We need the lid of a power supply that slides into a bay 41 mm high. All in mm: x right of centre, y behind the face, z above the underside.

The base's walls have their inner faces at x ±40.25. M3 screws come through them at z 33.7: right y 46.5 and 245, left y 46.5 and 188. At the front a lip of the faceplate, top at z 39.1, reaches back to y 25.5, with an M3 thread at (28.7, 21); the faceplate's own top ends at y 14. At the rear a panel, inner face y 258.5, has an M3 screw at x 20, z 33.7. A fan fills the full height from x −39.2 to 0.8, behind y 230.5. A latch inside the right wall swings inward; it reaches up to z 31.5 ahead of y 23 and to z 26.2 behind that. An insulating film reaches z 29.5 along the walls. A live heat sink (x −36, top z 32.1, from y 86 to 170) needs 2.5 of air. 100,000 a year.

The lid is a shallow channel in 1 mm galvanised steel, from a progressive die. Its top lies at z 40.1, which leaves 0.9 mm under the bay's roof.

Its flanges go inside the base's walls, so the screws enter from outside and need threads in the lid. 1 mm of sheet gives two turns of M3; extruded collars 2.1 mm long give four. The flanges end at z 30, just over the film, and the left one stays 3.25 mm from the live sink.

On the right the flange is cut up to z 35 ahead of y 41, so that the latch can swing in under it. The left rear corner is cut out from y 230, because the fan needs the full height there. Beside the fan a third flange turns down inside the rear panel and takes its screw.

The front edge starts at y 16, behind the faceplate's top, and one countersunk screw ties it to the lip below.

The part in OpenSCAD (millimetres):

```openscad
// Cover.

$fn = 96;

WIDTH = 82.5;
HEIGHT = 40.1;
LENGTH = 259.5;
T = 1;
BEND_R = 1;
SIDE = WIDTH / 2;
COVER_FRONT = 16;
COVER_SKIRT = 30;  // lower edge of the cover's flanges
SKIRT_STEP = 41;   // where it begins on the latch side
// M3 into tapped collars: four turns, as many as the sheet gives
SCREW_D = 3;
SCREW_HEAD = 5.5;
SCREW_SEAT = 4.2;
COLLAR_H = 1.1;
SCREW_Z = 33.7;
FAN_S = 40;
FAN_L = 28;
FAN_X = -19.2;
FAN_BACK = LENGTH - T;
FAN_FRONT = FAN_BACK - FAN_L;
NOTCH_X = FAN_X + FAN_S / 2 + 0.5;
NOTCH_Y = FAN_FRONT - 0.5;
EDGE_X = 20;

// screw heads: position, and rotation that turns +z outwards
TOP_SCREW = [[28.7, 21]];
SKIRT_SCREWS = [
    for (s = [[1, 46.5], [1, 245], [-1, 46.5], [-1, 188]])
        [[s[0] * SIDE, s[1], SCREW_Z], [0, s[0] * 90, 0]]
];
REAR_SCREW = [[[EDGE_X, LENGTH, SCREW_Z], [-90, 0, 0]]];

flange = SIDE - T;             // outside of the flanges
top = HEIGHT - T;              // underside of the top
back = FAN_BACK - T - BEND_R;  // start of the rear bend

eps = 0.01;

module at_screws(heads) {
    for (head = heads)
        translate(head[0]) rotate(head[1]) children();
}

// Extruded, tapped collar in the last sheet under each screw head.
module collar(heads) {
    difference() {
        union() {
            children();
            at_screws(heads)
                translate([0, 0, -2 * T - COLLAR_H])
                    cylinder(d = SCREW_D + T, h = COLLAR_H + T / 2);
        }
        at_screws(heads)
            translate([0, 0, -2 * T - COLLAR_H - eps])
                cylinder(d = SCREW_D, h = COLLAR_H + T + 2 * eps);
    }
}

module block(xs, ys, zs) {
    translate([xs[0], ys[0], zs[0]])
        cube([xs[1] - xs[0], ys[1] - ys[0], zs[1] - zs[0]]);
}

// Rectangle with its upper right corner rounded.
module corner(xs, ys, r) {
    w = xs[1] - xs[0];
    h = ys[1] - ys[0];
    hull() {
        translate([xs[0], ys[0]]) {
            square([w, h - r]);
            square([w - r, h]);
        }
        translate([xs[1] - r, ys[1] - r]) circle(r);
    }
}

// Section of the top sheet, bent down into a flange at its far end.
module bend(from, to) {
    difference() {
        corner([from, to], [COVER_SKIRT, HEIGHT], BEND_R + T);
        corner([from - eps, to - T], [COVER_SKIRT - eps, top], BEND_R);
    }
}

module shell() {
    difference() {
        translate([0, back, 0])
            rotate([90, 0, 0])
                linear_extrude(back - COVER_FRONT)
                    for (side = [0, 1])
                        mirror([side, 0]) bend(-T, flange);
        block([-SIDE, NOTCH_X], [NOTCH_Y, LENGTH], [0, HEIGHT + eps]);
        block([0, SIDE], [0, SKIRT_STEP], [0, 35]);  // clears the catches
    }
}

// rear flange
module rear() {
    rear_xs = [NOTCH_X, flange - 2.5];
    translate([rear_xs[0], 0, 0])
        rotate([90, 0, 90])
            linear_extrude(rear_xs[1] - rear_xs[0])
                bend(NOTCH_Y, FAN_BACK);
}

module countersunk_hole() {
    translate([0, 0, -T - eps])
        cylinder(d = SCREW_SEAT, h = T + 2 * eps);
    translate([0, 0, -SCREW_HEAD / 2])
        cylinder(r1 = 0, r2 = SCREW_HEAD / 2 + eps, h = SCREW_HEAD / 2 + eps);
}

module cover() {
    collar(concat(SKIRT_SCREWS, REAR_SCREW))
        difference() {
            union() {
                shell();
                rear();
            }
            for (p = TOP_SCREW)
                translate([p[0], p[1], HEIGHT]) countersunk_hole();
        }
}

cover();
```
